A wheel's gearmotor and its bearing housing have to sit on one axis, on the side of a welded tube frame; 60 such mounts are needed a year. Positions are from the wheel axis and the frame's outer face. The frame offers two 30 mm uprights, centred 65 mm fore and aft, with M8 bolt holes 15 mm below and 50 mm above the axis. They are welded onto a rail, flush with them outside, whose top is 32 mm below the axis; a floor plate lies 62 mm below it. From inside comes the gearbox: 60 mm square, with a 50 mm pilot 3 mm high and four M5 threads on a 70 mm circle. From outside comes the housing: a 50 mm spigot 5 mm long and a 100 mm flange with four M6 clearance holes on an 84 mm circle. The wheel's middle plane is 74 mm out, and carries up to 1,100 N. Expect damp and road grit.

Alignment decides this part. If gearbox and housing each had a seat of its own, any offset would bend the gearbox shaft. One 50 mm bore takes both, milled in the same set-up as the screw holes.

The two pilots need 3 + 5 = 8 mm, so 10 mm plate leaves 2 mm between them. It is also strong enough: 1,100 N × 74 mm = 81 N·m goes as torsion into the two side arms, and 3 × 40,700 / (120 × 10²) = 10 MPa.

The housing's flange covers the gearbox screws. Their heads therefore sink into counterbores 5.5 mm deep, turned 45 degrees from the four M6 threads that hold the housing.

The plate is 160 x 120 mm, set 5 mm above the axis, so that it reaches all four frame bolts and stays 7 mm clear of the floor. It covers the welds between uprights and rail, so these must be ground flush on the outside before it is bolted on. 6061 mills cleanly to the bore's fit. The outline is laser cut, and anodising with the bore masked protects it.

CAD program (FreeCAD, mm):

```python
"""Drive bracket. One bore centres both the gearbox and the bearing housing.

Drawn lying flat: y is up from the wheel axis, and z runs outward from the frame's outer face.
"""

import math
import FreeCAD as App
import Part
from FreeCAD import Vector

SIDES = (-1, 1)
CLEAR = {3: 3.4, 4: 4.5, 5: 5.5, 6: 6.6, 8: 9}  # clearance holes, ISO 273
GEAR_PILOT = 50
GEAR_PCD = 70
BRACKET, BRACKET_RISE, BRACKET_BORE_DEEP = (160, 120, 10), 5, 5.5
UPRIGHT_PITCH, BRACKET_BOLT_ZS = 130, (-15, 50)
HOUSING_PCD = 84


def circle_of(diameter, count, start=0):
    return [(diameter / 2 * math.cos(t), diameter / 2 * math.sin(t)) for t in (math.radians(start + 360 * k / count) for k in range(count))]


def holes(points, d, z=0):
    """Cylinders that cut round holes from height z up to the bracket's outer face."""
    return [Part.makeCylinder(d / 2, BRACKET[2] - z, Vector(x, y, z)) for x, y in points]


BRACKET_BOLTS = [(s * UPRIGHT_PITCH / 2, z) for s in SIDES for z in BRACKET_BOLT_ZS]

bracket = Part.makeBox(*BRACKET, Vector(-BRACKET[0] / 2, BRACKET_RISE - BRACKET[1] / 2, 0))
bracket = bracket.makeFillet(10, [e for e in bracket.Edges if abs(e.Length - BRACKET[2]) < 1e-6])

bracket = bracket.cut(holes([(0, 0)], GEAR_PILOT))
bracket = bracket.cut(holes(BRACKET_BOLTS, CLEAR[8]))
bracket = bracket.cut(holes(circle_of(HOUSING_PCD, 4), 6))

gear_bolts = circle_of(GEAR_PCD, 4, 45)
bracket = bracket.cut(holes(gear_bolts, CLEAR[5]))
bracket = bracket.cut(holes(gear_bolts, 10, BRACKET[2] - BRACKET_BORE_DEEP))

bracket = bracket.cut(Part.makeCone(GEAR_PILOT / 2, GEAR_PILOT / 2 + 0.4, 0.4, Vector(0, 0, BRACKET[2] - 0.4)))

result = bracket
Part.show(result)
```
